Behind a window in its front cover, a circuit breaker shows whether its contacts are open or closed. This rocker carries the two fields. Positions are (rearward, up) in mm from its pivot.

- Pivot: 8 mm pin, with 4.6 mm of room between a frame plate on the right and the pin's head.
- Window: 26 wide and 11 high, its centre 10 above the pivot and 20.3 to the right of the rocker's middle. The cover's inner face is 79 in front of the pivot.
- The frame plate ends 68 in front of the pivot, so the fields must pass before it.
- Pole shaft at (20, 37). A lobe on it reaches 16.3 down with the contacts open, and 19 with them closed. Its outline joins a 15 mm radius about the shaft's axis to an 11 mm radius 8 mm off that axis. It points straight down with the contacts closed, and 49° forward of that with them open.
- A 20 mm tension spring of about 3 N pulls down to a post at (−20, −31.5).

The material must be flame-retardant. Air is at −20 to 60 °C, and 1,500 are needed a year.

The lobe moves only 2.7 mm, but the window is 11 mm high, so the rocker has to magnify. Its tail meets the lobe about 20 mm behind the pivot and its face stands at 78 mm radius. With the contacts open, the lobe's lowest point lies 6 mm in front of the shaft's axis, so the tail rests on the flank behind it, 0.8 mm higher than drawn. From there to closed the rocker turns 9.3°, which gives 78 × 9.3 × π / 180 = 12.7 mm. That exchanges one field for the other with 1.5 mm to spare, if they meet 6.8 mm above the pivot as drawn.

The face is curved about the pivot, so it stays at least 1 mm from the cover as it swings. It is 26.5 mm high for the two fields, with its upper edge 20 mm above the pivot as drawn. With the contacts open the face hangs 3 mm lower than drawn, and still covers the window with at least 1 mm to spare; a 23 mm high face, its upper edge 3.5 mm lower, would leave the top 2 to 2.5 mm of the window uncovered. With the contacts closed the upper edge swings up and back, and passes 2 mm before the frame plate. Including the 4 mm thick rocker it is 38 mm wide, and reaches past the front of the frame plate and across the whole window.

Such a broad, thin face on a narrow rocker suits injection moulding, in white flame-retardant polycarbonate. Its walls all run along the pivot's axis with 0.75° of draft, so the mould needs no slides. The draft thins the face from 2.2 mm at the rocker to about 1.2 mm at its free end, where it carries no load.

The spring's eye lies on the front arm and keeps the tail against the lobe.

The part in build123d (millimetres):

```python
"""Position flag."""

from functools import cache
from math import acos, atan2, cos, degrees, dist, radians, sin
from build123d import *

def polar(centre, radius, angle):
    return (centre[0] + radius * cos(radians(angle)), centre[1] + radius * sin(radians(angle)))


def heading(a, b):
    return degrees(atan2(b[1] - a[1], b[0] - a[0]))


def turned(point, centre, angle):
    return polar(centre, dist(centre, point), heading(centre, point) + angle)


def shifted(point, du, dv):
    return (point[0] + du, point[1] + dv)


def elbow(a, first, b, second, hand):
    """Where two links from a and b meet; hand 1 lies left of the line a-b."""
    gap = dist(a, b)
    return polar(a, first, heading(a, b) + hand * degrees(acos((first**2 + gap**2 - second**2) / (2 * first * gap))))


SIDES = (-1, 1)
PIN_DRAFT = 0.75
END_PLAY = 0.3
CASE_PITCH = 364
CASES_X = [s * CASE_PITCH / 2 for s in SIDES]
SPLIT = 190
NOSE_FRONT = -12
BUTTONS_X = (160, 217)
BUTTON_W = 26
WINDOW_Z, WINDOW_H = 205, 11
LOWER_Z = 120
CARRIER_PIVOT = (SPLIT, LOWER_Z)
CARRIER_OPEN = 17
CARRIER_PIN = (162, 205)
PIN_D = 8
POLE_SHAFT = (90, 232)
CRANK_R = 32
POLE_LINK = 48
PLATE_T = 4
OPEN_CARRIER_PIN = turned(CARRIER_PIN, CARRIER_PIVOT, CARRIER_OPEN)
CRANK_PIN = elbow(POLE_SHAFT, CRANK_R, OPEN_CARRIER_PIN, POLE_LINK, -1)
TOGGLE_PIN = polar(POLE_SHAFT, 28, heading(POLE_SHAFT, CRANK_PIN) - 39)
LOBE_HUB = 15
LOBE_OFFSET = 8
LOBE_R = 11
MECHANISM_X, FRAME_HALF = CASES_X[1], 36
FRAME_OUT = FRAME_HALF + PLATE_T
ANCHOR = (6, 156)
LOWER_LINK = 62
UPPER_LINK = 40
TOGGLE_SWING = 38
KNEE = elbow(ANCHOR, LOWER_LINK, TOGGLE_PIN, UPPER_LINK, 1)
SHUT_KNEE = turned(KNEE, ANCHOR, -TOGGLE_SWING)
POLE_SWING = heading(POLE_SHAFT, elbow(POLE_SHAFT, dist(POLE_SHAFT, TOGGLE_PIN), SHUT_KNEE, UPPER_LINK, 1)) - heading(POLE_SHAFT, TOGGLE_PIN)
EYE_R = 3.5
EYE_D = 2.5
CLOSE_PAWL = (70, 195)
OUTER_X = FRAME_OUT + END_PLAY  # flags and levers just outside the frame
OUTER_MID = OUTER_X + PLATE_T / 2
FLAG_R = (75.8, 78)
FLAG_HUB = 7
POSITION_EYE = (50, 189)


def lobe_height(angle):
    """How far a lobe cam reaches, at that angle from its lobe."""
    return max(LOBE_HUB, LOBE_OFFSET * cos(radians(angle)) + LOBE_R)


class Datum:
    """Sketch planes on which the product's y and z hold, for a piece whose origin lies at this point."""

    def __init__(self, origin=(0, 0)):
        self.y, self.z = origin

    def side(self, x):
        """(y, z), extrudes to the right."""
        return Plane((x, -self.y, -self.z), (0, 1, 0), (1, 0, 0))

    def front(self, y):
        """(x, z), extrudes to the front."""
        return Plane((0, y - self.y, -self.z), (1, 0, 0), (0, -1, 0))

    def back(self, y):
        """(-x, z), extrudes to the rear."""
        return Plane((0, y - self.y, -self.z), (-1, 0, 0), (0, 1, 0))

    def level(self, z):
        """(x, y), extrudes upward."""
        return Plane((0, -self.y, z - self.z), (1, 0, 0), (0, 0, 1))


CUT = Mode.SUBTRACT


def span(u0, u1, v0, v1, mode=Mode.ADD, r=0):
    panes([((u0 + u1) / 2, (v0 + v1) / 2)], abs(u1 - u0), abs(v1 - v0), mode, r)


def panes(centres, width, height, mode=Mode.ADD, r=0):
    with Locations(*centres):
        RectangleRounded(width, height, r, mode=mode) if r else Rectangle(width, height, mode=mode)


def discs(centres, d, mode=Mode.ADD):
    with Locations(*centres):
        Circle(d / 2, mode=mode)


def holes(centres, d):
    discs(centres, d, CUT)


def arm(a, ra, b, rb, mode=Mode.ADD):
    """Two round ends and their tangents."""
    way, spread = heading(a, b), degrees(acos((ra - rb) / dist(a, b)))
    a0, b0, b1, a1 = polar(a, ra, way - spread), polar(b, rb, way - spread), polar(b, rb, way + spread), polar(a, ra, way + spread)
    rim = [Edge.make_line(a0, b0), Edge.make_three_point_arc(b0, polar(b, rb, way), b1), Edge.make_line(b1, a1), Edge.make_three_point_arc(a1, polar(a, -ra, way), a0)]
    add(Face(Wire(rim)), mode=mode)


def flag(tail, eye, root, *face_ends):
    """A sprung rocker with a curved face of two fields behind its window; it tapers away from the side at root."""
    at, (inner, outer) = Datum(CLOSE_PAWL), FLAG_R
    with BuildPart() as rocker:
        for end in face_ends:
            with BuildSketch(at.side(root)):
                discs([CLOSE_PAWL], 2 * outer)
                holes([CLOSE_PAWL], 2 * inner)
                span(NOSE_FRONT, 0, WINDOW_Z - 1.5 * WINDOW_H, WINDOW_Z + WINDOW_H / 2 + 4.5, Mode.INTERSECT)  # with the contacts open it hangs 3 mm lower
            extrude(amount=end - root, taper=PIN_DRAFT)
        for end in (shifted(CLOSE_PAWL, 3.5 - outer, 0), tail):
            with BuildSketch(at.side(root)):
                arm(CLOSE_PAWL, FLAG_HUB - 1, end, 3)
            extrude(amount=-2 * root, taper=PIN_DRAFT)
        with BuildSketch(at.side(root)):
            discs([CLOSE_PAWL], 2 * FLAG_HUB)
            discs([eye], 2 * EYE_R)
        extrude(amount=-2 * root, taper=PIN_DRAFT)
        with BuildSketch(at.side(root)):
            discs([CLOSE_PAWL], PIN_D + 0.3)
            discs([eye], EYE_D)
        extrude(amount=-2 * root, taper=PIN_DRAFT, mode=CUT)
    return rocker.part


@cache
def make_position_flag():
    return flag(shifted(POLE_SHAFT, 0, -lobe_height(POLE_SWING) - 3), POSITION_EYE, -PLATE_T / 2, BUTTONS_X[0] + BUTTON_W / 2 + 3 - MECHANISM_X + OUTER_MID)


result = make_position_flag()
```
